In a balance reading to 0.1 mg, this link passes the load from an upright pillar to the short arm of a lever. Heights are from the lever's pivot axis.

- Lower end: clamped to the pillar by two M3 screws, 7 mm apart, 31 mm below the axis. The clamp ends at -27 mm.
- Upper end: clamped to the lever in the same vertical plane, by two M3 screws, 7 mm apart, 6 mm above the axis. The clamp ends at +2 mm.
- Pull on the lever 5 mm from its pivot, and keep that arm constant if the link leans slightly.
- Follow a lever tilt of ±0.22° with very little resistance.
- Carry 11 N in overload, besides the moving parts' own weight.
- Expand like the aluminium lever and frame between 5 and 40 °C.
- 3,000 a year.

The link must be firm in pull and bend easily with the lever, so it is a flat strip with two hinges. It is laser-cut from 0.5 mm 7075-T6, and each hinge is wire-cut from both faces to 0.08 mm over a length of 3 mm.

The upper hinge lies level with the lever's pivot. If the link leans, its sideways force then passes through the height of the pivot and does not turn the lever. The lower hinge is 24 mm further down, and the strip between them keeps its full thickness.

The ends are 14 mm wide for two screws each, which stop the strip from turning in its clamps. Between the clamps it narrows to 6 mm, as hinges 14 mm wide would be 2.3 times as stiff. The narrow section is strong enough: with about 3 N for the moving parts' own weight, (11 + 3) / (6 x 0.08) = 29 MPa, against a yield strength near 500 MPa.

The part in build123d (millimetres):

```python
"""Link flexure, lying flat: its height runs along y, with the lever's pivot axis at y = 83."""

from build123d import *

CLEAR_M3 = 3.4
CELL_X = 20
FLEX_T = 0.5
HINGE_T = 0.08
HINGE_L = 3
LEVER_Z = 74
LEVER_T = 6
PIVOT_Z = 83
LEVER_MID = LEVER_Z + LEVER_T / 2
HANGER_Z = 2 * PIVOT_Z - LEVER_MID  # the link's upper screws
LINK_FOOT, LINK_HINGES = 52, (59, PIVOT_Z)  # level with the pivot, so that a lean of the link leaves the ratio alone
LINK_X, LINK_WAIST, LINK_SCREW_X, STRIP_END = 7, 3, 3.5, 4
ADD = Mode.ADD
CUT = Mode.SUBTRACT


def side(x):
    return Plane.YZ.offset(x)


def rect(u0, u1, v0, v1, r=0):
    return [(u0, v0, r), (u1, v0, r), (u1, v1, r), (u0, v1, r)]


def both(half):
    """The symmetric outline of a right half."""
    return half + [(-u, *rest) for u, *rest in reversed(half)]


def outline(corners, inset=0):
    """A sketch through corners (u, v) or (u, v, radius)."""
    with BuildSketch() as sketch:
        with BuildLine():
            Polyline(*[c[:2] for c in corners], close=True)
        make_face()
        for u, v, r in (c for c in corners if len(c) == 3 and c[2]):
            fillet(sketch.vertices().sort_by_distance((u, v, 0))[0], r)
        if inset:
            offset(amount=-inset, kind=Kind.INTERSECTION)
    return sketch.sketch


def pad(plane, shape, depth, draft=0, mode=ADD):
    """Extrudes corners or a sketch from a plane; the draft narrows it on its way."""
    for face in (outline(shape) if isinstance(shape, list) else shape).faces():
        solid = Solid.extrude(face, (0, 0, depth))
        if draft:
            flanks = solid.faces().filter_by(Plane.XY, reverse=True)
            solid = solid.draft(flanks, Plane.XY, draft if depth > 0 else -draft)
        add(plane * solid, mode=mode)


def bosses(plane, places, d, depth, draft=0, mode=ADD):
    with BuildSketch() as circles:
        with Locations(*places):
            Circle(d / 2)
    pad(plane, circles.sketch, depth, draft, mode)


def holes(plane, places, d, depth, draft=0):
    bosses(plane, places, d, depth, draft, CUT)


def plate(corners, t, bores=()):
    """A flat piece on z = 0 with holes (places, diameter)."""
    with BuildPart() as piece:
        pad(Plane.XY, corners, t)
        for places, d in bores:
            holes(Plane.XY, places, d, t)
    return piece.part


def notches(hinges, length, *spans):
    return [rect(v - length / 2, v + length / 2, *span, 0.15) for v in hinges for span in spans]


def link_screws(z):
    return both([(LINK_SCREW_X, z)])


STRIP_SKINS = (-1, (FLEX_T - HINGE_T) / 2), ((FLEX_T + HINGE_T) / 2, FLEX_T + 1)
PIVOT_CUTS, LINK_CUTS = (notches(hinges, HINGE_L, *STRIP_SKINS) for hinges in ([PIVOT_Z], LINK_HINGES))


def link_blank():
    low, high = LINK_FOOT + STRIP_END, HANGER_Z - STRIP_END
    strip = both([(LINK_X, LINK_FOOT - STRIP_END, 1), (LINK_X, low, 1), (LINK_WAIST, low, 0.4), (LINK_WAIST, high, 0.4), (LINK_X, high, 1),
                  (LINK_X, HANGER_Z + STRIP_END, 1)])
    return plate(strip, FLEX_T, [(link_screws(LINK_FOOT) + link_screws(HANGER_Z), CLEAR_M3)])


blank = link_blank()
pockets = LINK_CUTS

with BuildPart() as piece:
    add(blank)
    for pocket in pockets:
        pad(side(-CELL_X), pocket, 2 * CELL_X, mode=CUT)

result = piece.part
```
